In a benchtop wafer loader, a cassette platform moves up and down in a sheet-metal well. The well's left wall stops short of its front wall, and fingers could get in through the gap. Close it.
- The left wall is 1.52 mm mild steel, not yet painted. Distances run forward from its front edge.
- The front wall stands at 28.5 to 30 mm. Its end is 1.8 mm inside the plane of the left wall's outer face.
- The platform passes 1.48 mm from the left wall's inner face, also along the gap.
- Below 62 mm above the bench, the gap must stay open for cables. A sensor holder begins at 215 mm.
- Circuit-board standoffs, 4.2 mm across, are pressed into the left wall 17 mm behind its edge.
- It carries no load but an accidental push.
- Clean room; 120 a year.

A flat strip is enough here. It is laser cut from 1.52 mm steel DC01, the same gauge and kind of steel as the wall, so the two spot-weld well and are painted together.

It lies on the wall's outer face. Inside, its 1.52 mm would use up the 1.48 mm that the platform leaves, and the two would collide.

The strip is 43 mm wide. It laps the wall by 12 mm, which gives the spot welds room and still ends 2.9 mm before the standoffs. Forward it covers the whole gap and ends 1 mm beyond the front wall. Only a 1.8 mm slit remains beside that wall's end, too narrow for a finger.

In height it runs from 62 to 214.5 mm above the bench. The cable way below stays open, and the sensor holder above has 0.5 mm of room. The corners are rounded to 2 mm.

The model, in build123d:

```python
"""Liner strip. Spot-welded to the left wall of the well's liner, which the brake can't fold at its full length.

x = 0 is the well's middle and z = 0 the bench. y runs to the rear, and the left wall's front edge lies at y = 198.
"""

import math
from build123d import *

SHEET = 1.52
WELL_X = 93
WELL_FRONT = 168.5
LINER_FRONT = WELL_FRONT - SHEET
CABLE_WAY = (66, 198, 62)
BEAM_Z = 226.5
BEAM_HOLDER_H = 23


def outline(points):
    """A face through (u, v) or (u, v, corner radius)."""
    turning = sum(a[0] * b[1] - a[1] * b[0] for a, b in zip(points, [*points[1:], points[0]]))
    face = Face(Wire.make_polygon([p[:2] for p in (points if turning > 0 else points[::-1])]))
    for r in {p[2] for p in points if len(p) > 2}:
        face = face.fillet_2d(r, [v for v in face.vertices() if any(p[2:] == (r,) and math.dist(p[:2], (v.X, v.Y)) < 1e-6 for p in points)])
    return face


def prism(axis, section, ends, mode=Mode.ADD):
    """Extrudes a section along an axis. Its coordinates are (y, z) for X, (x, z) for Y and (x, y) for Z."""
    plane = {"X": Plane.YZ.offset(min(ends)), "Y": Plane.XZ.offset(-max(ends)), "Z": Plane.XY.offset(min(ends))}[axis]
    extrude(plane * (outline(section) if isinstance(section, list) else section), amount=abs(ends[1] - ends[0]), dir=plane.z_dir, mode=mode)


def rounded(u, v, r):
    return [(u[0], v[0], r), (u[1], v[0], r), (u[1], v[1], r), (u[0], v[1], r)]


with BuildPart() as strip:
    prism("X", rounded((LINER_FRONT, CABLE_WAY[1] + 12), (CABLE_WAY[2], BEAM_Z - BEAM_HOLDER_H / 2 - 0.5), 2), (-WELL_X - SHEET, -WELL_X))

result = strip.part
```
